The welded stainless base box of a telescope fork holds its power supplies and drives. We need the wall that closes each end and lets a fitter reach in.

- It stands on the floor plate, between side plates 804 mm apart.
- The side plates rise straight for 279 mm, then slope inward at 45° over the last 27 mm of height. The wall follows them and runs on 10 mm higher, to the deck's upper face.
- It is welded to floor, sides and deck and helps to keep the box square.
- A cover panel, 248 mm high and 776 mm wide, lies on its outside, centred 133 mm above the floor. Its six M5 screws sit 116 mm above and below that centre at 200 mm to either side, and level with it at 380 mm to either side.
- Fitters need a clear opening of at least 190 × 650 mm.
- The panel comes off often, with no access to nuts behind.
- Twelve a year.

One sheet with a single bend makes both the upright and the sloping part, so no weld runs along the corner. I take 5 mm stainless, laser-cut with its opening and holes, then bent 45° over a 6 mm inner radius. It is painted after the box is welded.

The opening is 214 × 742 mm, which leaves the panel a 17 mm lap all round. Its corners have a 15 mm radius. A strip 31 mm wide remains at each side and 26 mm at the floor, so the wall still frames the box. The upper screws lie about 25 mm below the start of the bend, clear of the metal that stretches.

The panel's screws go into threads in the sheet itself. Five millimetres gives an M5 thread six turns, enough for a light cover, and nothing loose can fall among the electronics.

The part in OpenSCAD (millimetres):

```openscad
// Box end, drawn lying on its outer face: x counts up from the floor plate, y sideways from the middle, and z into the box.

$fn = 96;
eps = 0.01;

TAN_22 = tan(22.5);
BOX_X = 407;
BOX_Z = 760;
DECK_Z = 1086;
BOX_PLATE = 10;
BOX_WALL = 5;
BOX_BEVEL = 37;
BOX_FLOOR_Z = BOX_Z + BOX_PLATE;
BOX_END_RUN = [DECK_Z - BOX_BEVEL - BOX_FLOOR_Z - 11 * TAN_22, [45, 6], BOX_BEVEL * sqrt(2) - 11 * TAN_22];
DOOR_Z = 903;
DOOR_L = 776;
DOOR_H = 248;
COVER_LAP = 17;
DOOR_SCREWS = [
    for (x = [-116, 116], y = [-200, 200]) [x, y],
    for (y = [-380, 380]) [0, y]
];

// Holes in the piece at hand.
module drill(d, depth, mouths) {
    for (m = mouths)
        translate([m[0], m[1], -eps])
            cylinder(d = d, h = depth + 2 * eps);
}

// A bent sheet's edge, in the plane XZ.
// run: a straight length, an (angle, inner radius) bend that folds toward +z, and a straight length.
module strip(t, run) {
    angle = run[1][0];
    inner = run[1][1];
    outer = inner + t;
    steps = ceil($fn * angle / 360);
    centre = [run[0], outer];
    ahead = [cos(angle), sin(angle)];
    up = [-sin(angle), cos(angle)];
    tip = centre - up * outer + ahead * run[2];

    polygon(concat(
        [[0, 0]],
        [for (i = [0:steps]) let (a = angle * i / steps) centre + outer * [sin(a), -cos(a)]],
        [tip, tip + up * t],
        [for (i = [steps:-1:0]) let (a = angle * i / steps) centre + inner * [sin(a), -cos(a)]],
        [[0, t]]
    ));
}

module rounded_rectangle(size, r) {
    offset(r = r)
        square([size[0] - 2 * r, size[1] - 2 * r], center = true);
}

difference() {
    rotate([90, 0, 0])
        linear_extrude(height = 2 * (BOX_X - BOX_WALL), center = true)
            strip(BOX_WALL, BOX_END_RUN);

    // door
    translate([DOOR_Z - BOX_FLOOR_Z, 0, 0]) {
        translate([0, 0, -eps])
            linear_extrude(height = BOX_WALL + 2 * eps)
                rounded_rectangle([DOOR_H - 2 * COVER_LAP, DOOR_L - 2 * COVER_LAP], 15);
        drill(5, BOX_WALL, DOOR_SCREWS);
    }
}
```
